On top of a control cabinet lies an open cable trough. We need the piece that closes its front end and roofs its first stretch. One a machine, 20 a year.

Datum: the trough's outer front corner, at the underside of its 2 mm floor.

- The trough is 400 wide. Its outer side wall rises to 310 at the front, then slopes to 410 at 300 back, and stays level. The new piece is welded along that edge. The trough's inner side is only a lip, 55 high, bolted to the machine's hood wall, which rises to 410 and closes that side.
- Cables come up through a floor opening 160 across, its centre 300 back. This must be roofed.
- A braking resistor starts 640 back. Everything beyond 600 must stay open above, for its heat.
- Air and signal lines enter from the front through a 60 mm grommet made for a 2 mm wall, centred 270 across and 130 up.

There is no load beyond its own weight. It sits indoors, in view.

Front, slope and roof can be one strip of sheet, so there is no seam between them where dust or drips could reach the cables. One joint stays unsealed as drawn: the strip's inner edge only butts against the hood wall, and the level roof doesn't even do that. Its underside is at 410 mm, where the wall ends, so the two meet corner to corner. A bead of sealant must close this joint once the trough is bolted to the wall. I cut it by laser from 2 mm DC01, the thickness that the grommet asks for, and fold it twice.

The strip is 400 mm wide. It rises 310 mm, leans back over 300 mm while it climbs 100 mm, then runs level to 470 mm from the front. The side wall's edge has the same line, so the two meet along their whole length for welding.

The roof's end is set by what lies below. The cable opening ends at 380 mm and is covered with 90 mm to spare. The resistor starts at 640 mm and keeps open air above it.

The 60 mm hole is cut in the flat sheet before folding. It lies in the upright face, 180 mm below the first bend, so folding does not distort it. The piece is powder coated with the trough.

The model, in CadQuery:

```python
"""Trough front."""

import math

import cadquery as cq

SHEET = 2
HALF = 920
TOP = 2610
POST_W = 160
LEFT = -HALF - POST_W
CHAMFER_Z = 100
TROUGH_X, TROUGH_Y, TROUGH_Z, TROUGH_CHAMFER, TROUGH_LID = -1482, (280, 1950), 2200, 300, 470
SMALL_GROMMET_D = 60
FRONT_WAY = (-1212, TROUGH_Y[0], 2330)

width, height = LEFT - SHEET - TROUGH_X, TOP - TROUGH_Z
slope = math.atan2(CHAMFER_Z, TROUGH_CHAMFER)

# The sheet's inner and outer lines, as (y, z)
inner = [(0, 0), (0, height - CHAMFER_Z), (TROUGH_CHAMFER, height), (TROUGH_LID, height)]
outer = [
    (-SHEET, 0),
    (-SHEET, height - CHAMFER_Z + SHEET * math.tan((math.pi / 2 - slope) / 2)),
    (TROUGH_CHAMFER - SHEET * math.tan(slope / 2), height + SHEET),
    (TROUGH_LID, height + SHEET),
]

part = cq.Workplane("YZ").polyline(inner + outer[::-1]).close().extrude(width)

# Inner radii are 1.5 t
for line, radius in ((inner, 1.5 * SHEET), (outer, 2.5 * SHEET)):
    for y, z in line[1:3]:
        part = part.edges(cq.selectors.NearestToPointSelector((width / 2, y, z))).fillet(radius)

grommet = (
    cq.Workplane("XZ")
    .center(FRONT_WAY[0] - TROUGH_X, FRONT_WAY[2] - TROUGH_Z)
    .circle(SMALL_GROMMET_D / 2)
    .extrude(SHEET)
)

result = part.cut(grommet)
```
